On top of the robot's elbow a 10 mm wiring bundle comes up through a grommet, passes a clamp and enters the hollow forearm axis through a rubber cap. Lint collects there and sleeves snag. Cover it.

Everything sits on a flat steel lid. Measure back from the cap's upright face, along the bundle:
- the bundle enters the cap 9.5 mm above the lid
- clamp at 54 mm, 12 mm long, 31 mm wide, 18.2 mm high with its screws
- grommet rim from 62 to 102 mm, 28 mm wide
- M4 threads in the lid at 28 and 86 mm, 26 mm to either side

A 30 mm hose enters the same cap above the bundle; its underside is 19.4 mm over the lid. Going back from the cap it rises and swings to one side: at 50 mm its middle is 45 mm to that side and its underside 23 mm over the lid. On the way it crosses right over the thread at 28 mm, 21 mm above the lid. The cap is soft and may be pressed lightly. Fitters take the cover off for every wrist repair. Oil mist, 5 to 40 °C. 800 a year.

The hose sets the shape. The clamp needs 18.2 mm inside, but near the cap only 19.4 mm is free outside. So I make a box over clamp and grommet, 63 × 40 mm and 21.5 mm high, and a lower tunnel, 28 mm wide and 18.5 mm high, from there to the cap. The tunnel passes under the hose with 0.9 mm to spare and still has 16 mm inside for a 10 mm bundle.

I mould it in nitrile rubber, which stands oil mist and gives when something brushes past. The walls are 2.5 mm, with 2° of draft, and the room is open downward and toward the cap, so one core forms the inside.

At the lid the tunnel is 0.6 mm longer than the distance to the cap; its draft takes that back to nothing at the top. Rubber presses on rubber below and just meets above, so I fit no separate seal. Two pairs of ears, 3 mm thick, take four M4 button-head screws. A fitter reaches three of them from above. The fourth, near the cap on the hose's side, lies under the hose with only 16 mm over its head; for that one he needs a 2.5 mm hex key with its short leg cut to 12 mm. The box must then rise 18 mm to pass the clamp, so he tips the cover up at the back and pushes the hose up while he draws the tunnel out.

The model, in build123d:

```python
"""Cable hood. The lid's top is z = 0. The cap's upright face stands at x = 61.7, and the brief's distances run from there toward -x; the hose swings off toward +y."""

import math
from build123d import *

CLEAR = {3: 3.4, 4: 4.5, 5: 5.5, 6: 6.6, 8: 9, 10: 11, 16: 18}


def sign(side):
    return -1 if side[0] == "-" else 1


def polar(r, angle, centre=(0, 0)):
    return centre[0] + r * math.cos(math.radians(angle)), centre[1] + r * math.sin(math.radians(angle))


def grid(us, vs):
    return [(u, v) for u in us for v in vs]


def about(middle, size):
    return middle - size / 2, middle + size / 2


def oblong(u, v, r):
    return [(u[1] - r, v[0] + r, r), (u[1] - r, v[1] - r, r), (u[0] + r, v[1] - r, r), (u[0] + r, v[0] + r, r)]


def grown(outline, by):
    return [(u, v, r + by) for u, v, r in outline]


CENTRE = (0, 0)
DRAFT = 1.2
BORE_CAP_X = 64.7
BORE_CAP_T = 3
CABLE_HOOD, CABLE_HOOD_H, CABLE_HOOD_WALL, CABLE_HOOD_EAR = oblong((-44, 19), (-20, 20), 5), 21.5, 2.5, 3
HOOD_TUNNEL, HOOD_TUNNEL_H, CABLE_HOOD_SPOTS = 28, 18.5, grid((-24, 34), (-26, 26))


def point(axis, u, v, w):
    return Vector({"x": (w, u, v), "y": (u, w, v), "z": (u, v, w)}[axis[-1]])


def at(side, spot, level, turn=0):
    """The place of a piece whose own z points to that side."""
    return Plane(point(side, *spot, level), x_dir=point(side, 1, 0, 0), z_dir=point(side, 0, 0, sign(side))).location * Rot(0, 0, turn)


def across(axis, level):
    """The sketch plane whose x and y are u and v."""
    return Plane(at({"x": "+x", "y": "-y", "z": "+z"}[axis[-1]], CENTRE, level))


def tangents(outline):
    """For each circle of an outline: where the line arrives, the middle of the arc, and where the next line leaves."""
    normals = []
    for (u0, v0, r0), (u1, v1, r1) in zip(outline, outline[1:] + outline[:1]):
        normals.append(math.degrees(math.atan2(v1 - v0, u1 - u0) - math.acos((r0 - r1) / math.hypot(u1 - u0, v1 - v0))))
    arcs = []
    for (u, v, r), a, b in zip(outline, normals[-1:] + normals, normals):
        sweep = (b - a) % 360 if r > 0 else -((a - b) % 360)
        arcs.append([polar(r, a + sweep * f, (u, v)) for f in (0, 0.5, 1)])
    return arcs


def sketch_of(outline, plane=Plane.XY):
    with BuildSketch(plane) as sketch:
        if len(outline) == 1:
            with Locations(outline[0][:2]):
                Circle(outline[0][2])
        else:
            arcs = tangents(outline)
            with BuildLine():
                for arc, following in zip(arcs, arcs[1:] + arcs[:1]):
                    ThreePointArc(*arc)
                    Line(arc[2], following[0])
            make_face()
    return sketch.sketch


def drafted(outline, axis, parting, *ends, draft=DRAFT):
    """A cast lump that is widest at the parting; each end is (level, edge radius)."""
    with BuildPart() as body:
        for level, edge in ends:
            narrow = grown(outline, -abs(level - parting) * math.tan(math.radians(draft)))
            loft([sketch_of(outline, across(axis, parting)), sketch_of(narrow, across(axis, level))], ruled=True)
            if edge:
                fillet(body.faces().sort_by(Axis((0, 0, 0), point(axis, 0, 0, level - parting)))[-1].edges(), edge)
    return body.part


def cut_away(*shapes):
    add(list(shapes), mode=Mode.SUBTRACT)


def hood_shape(wall=0):
    """The cable hood's box and tunnel, or with a wall the room in them, which is open at the front."""
    tunnel = oblong((0, BORE_CAP_X - BORE_CAP_T + 0.6 + 4 * wall), about(0, HOOD_TUNNEL - 2 * wall), 2)
    with BuildPart() as body:
        add(drafted(grown(CABLE_HOOD, -wall), "z", 0, (CABLE_HOOD_H - wall, 3.5 - wall), draft=2))
        add(drafted(tunnel, "z", 0, (HOOD_TUNNEL_H - wall, 1), draft=2))
    return body.part


with BuildPart() as hood:
    add(hood_shape())
    add([drafted([(*spot, 6) for spot in CABLE_HOOD_SPOTS[k:k + 2]], "z", 0, (CABLE_HOOD_EAR, 0), draft=3) for k in (0, 2)])
    cut_away(hood_shape(CABLE_HOOD_WALL), *[drafted([(*spot, CLEAR[4] / 2 + 0.1)], "z", CABLE_HOOD_EAR, (0, 0), draft=2) for spot in CABLE_HOOD_SPOTS])

result = hood.part
```
